Two upright steel masts guide a camera lift. They need cross members behind them, two for each tower and 40 a year, of one design.

Measure x from the middle between the masts. The masts are 60 mm square, centred at x = ±190, and the cross member runs across their rear faces. A sheet cover closes round it: its sides are at x = ±336.5 inside, and its rear flanges lie 60 mm behind the masts. M5 screws hold the flanges at x = ±318 and a rear panel at x = ±292, all at the cross member's mid-height.

The upper one also carries a bracket in the middle of its top. If someone cranks the lift hard against its stop, the bracket is pushed up with 5 kN, 60 mm in front of the cross member's centre line.

The 5 kN both bends and twists the member, so a closed section suits it. I take 60 × 60 × 5 square tube, which fills the space between masts and cover flanges exactly.

Between mast centres the bending moment is 5,000 × 380 / 4 = 475 N m, which gives about 27 MPa. The twist of 5,000 × 0.06 = 300 N m is shared by both ends and adds about 5 MPa of shear. S235 is ample, and it welds to the masts.

The tube is sawn to 660 mm. That carries it 12 mm past the outer screws and leaves 6.5 mm to the cover's sides. Four M5 threads are tapped straight through the rear wall. Its 5 mm gives one diameter of thread, so sheet screws need no nuts inside the tube. The lower member has less to carry, but one part for both places saves a second drilling jig.

CAD program (FreeCAD, mm):

```python
"""Mast tie. It runs along z from one end, so the middle between the masts (x = 0 in the brief) is at z = 330; y points to the rear."""

import FreeCAD as App
import Part
from FreeCAD import Vector

COVER_SCREW_X = 318
PANEL_SCREW_X = 292
MAST = 60
TIE_WALL = 5
TIE_L = 660
SIDES = (1, -1)


def rounded_bar(w, h, r, length):
    bar = Part.makeBox(w, h, length, Vector(-w / 2, -h / 2, 0))
    corners = [e for e in bar.Edges if e.BoundBox.ZLength > length / 2]
    return bar.makeFillet(r, corners)


def box_section(w, h, wall, length):
    outside = rounded_bar(w, h, 1.5 * wall, length)
    inside = rounded_bar(w - 2 * wall, h - 2 * wall, 0.5 * wall, length)
    return outside.cut(inside)


def tapped(places, thread, depth):
    return [Part.makeCylinder(thread / 2, depth + 2, place + Vector(0, 1, 0), Vector(0, -1, 0)) for place in places]


def on_rear(x, z, y):
    return Vector(x, y, z)


TIE_HOLES = tapped([on_rear(0, TIE_L / 2 + side * x, MAST / 2) for side in SIDES for x in (COVER_SCREW_X, PANEL_SCREW_X)], 5, TIE_WALL)

tube = box_section(MAST, MAST, TIE_WALL, TIE_L)
for hole in TIE_HOLES:
    tube = tube.cut(hole)

result = tube
Part.show(result)
```
